The tail of a rover's body needs a stiff edge at floor and at deck level, to which a flat lid and a 3 mm wall are screwed. From the sawn ends of two 20 mm square frame rails of 6061-T6 tube, centred 267 mm either side of the middle, the wall's outside runs straight back for 138 mm at a half width of 280, then slants in by 99 mm over the next 80, and closes straight across at 218 mm; its inside corners have a 3 mm radius. M3 lid screws stand 13, 73 and 129 mm back at ±267, and 205 mm back at ±80 and ±168. M3 wall screws enter square to the wall, 4 mm from the lid's face: 35 mm back on each side, halfway along each slant, and at ±120 across the rear. The lower lid carries a few kilograms of equipment; the part is welded to the rails, and four are needed a year.

Screws arrive from two directions, so the part must hold threads in its face and in its edge. An 8 mm plate does both: an M3 hole at mid-thickness keeps 2.5 mm of metal on each side, and the lid screws get 8 mm of thread.

The outline is a flat, open band, which a laser cuts in one piece from 6061-T6, an alloy that welds to the frame. No joints are needed at the slanted corners. The band is 20 mm wide, like the rails, and its ends butt against them.

Its outer edge follows the wall's inside. The outer corners have a 4 mm radius against the wall's 3, so the wall seats on the flats and not in the bends. Inside corners are rounded to 10 mm. The ten lid holes go right through; the six edge holes are blind, with 7 mm of thread.

The model, in FreeCAD:

```python
"""Nose rib. The rails' sawn ends lie at x = -217, and back is toward -x."""

import FreeCAD as App
import Part
from FreeCAD import Vector
from math import cos, radians, sin, tan

SEAM = -207
SHOULDER = -355
REAR = -435
HALF_W = 280
NOSE_ANGLE = 51
WALL = 3
RAIL = 20
RIB_T = 8
RAIL_Y = HALF_W - WALL - RAIL / 2
NOSE_LID_X, NOSE_LID_Y = (-230, -290, -346), (168, 80)
UP, DOWN = Vector(0, 0, 1), Vector(0, 0, -1)
PITCH = {3: 0.5, 4: 0.7, 5: 0.8, 6: 1, 8: 1.25}


def tapped(m, points, along, depth, through=False):
    """A blind thread is drilled three pitches deeper."""
    cutters = []
    for p in points:
        cutter = Part.makeCylinder(m / 2, depth, p, along)
        if not through:
            d = round(m - PITCH[m], 1)
            deeper = 3 * PITCH[m]
            core = Part.makeCylinder(d / 2, deeper, p + along * depth, along)
            tip = Part.makeCone(d / 2, 0, 0.3 * d, p + along * (depth + deeper), along)
            cutter = cutter.fuse([core, tip])
        cutters.append(cutter)
    return cutters


def lifted(points, z):
    return [Vector(p[0], p[1], z) for p in points]


def grid(xs, ys):
    return [(x, y) for x in xs for y in ys]


def both(v):
    return -v, v


def nose_line(start, inset=0):
    """The body's outline in plan, from x = start on the left round the nose to the right."""
    rear_half = HALF_W - (SHOULDER - REAR) * tan(radians(NOSE_ANGLE))
    left = [
        (start, HALF_W - inset),
        (SHOULDER + inset * tan(radians(NOSE_ANGLE / 2)), HALF_W - inset),
        (REAR + inset, rear_half - inset * tan(radians(45 - NOSE_ANGLE / 2))),
    ]
    return left + [(x, -y) for x, y in left[::-1]]


def nose_plate(start, inset, radius):
    points = lifted(nose_line(start, inset), 0)
    plate = Part.Face(Part.makePolygon(points + points[:1])).extrude(UP * RIB_T)
    corners = [e for e in plate.Edges
               if e.BoundBox.ZLength > RIB_T / 2 and e.CenterOfMass.x < SHOULDER + 20]
    return plate.makeFillet(radius, corners)


def nose_screws(inset, z):
    """Place and inward direction of the screws round the nose, at that height."""
    _, a, b, *_ = nose_line(SEAM)
    left = [
        ((SEAM - 45, a[1]), (0, -1)),
        (((a[0] + b[0]) / 2, (a[1] + b[1]) / 2), (sin(radians(NOSE_ANGLE)), -cos(radians(NOSE_ANGLE)))),
        ((b[0], 120), (1, 0)),
    ]
    return [(Vector(x + inset * u, side * (y + inset * v), z), Vector(u, side * v, 0))
            for side in both(1) for (x, y), (u, v) in left]


NOSE_LID_POINTS = [p for side in both(1)
                   for p in grid(NOSE_LID_X, [side * RAIL_Y])
                   + grid([REAR + HALF_W - RAIL_Y], [side * y for y in NOSE_LID_Y])]
NOSE_RIB_HOLES = tapped(3, lifted(NOSE_LID_POINTS, RIB_T), DOWN, RIB_T, True)
for p, way in nose_screws(WALL, RIB_T / 2):
    NOSE_RIB_HOLES += tapped(3, [p], way, 7)

part = nose_plate(SEAM - RAIL / 2, WALL, WALL + 1)
part = part.cut(nose_plate(SEAM, WALL + RAIL, 10))
part = part.cut(NOSE_RIB_HOLES)

result = part.removeSplitter()
Part.show(result)
```
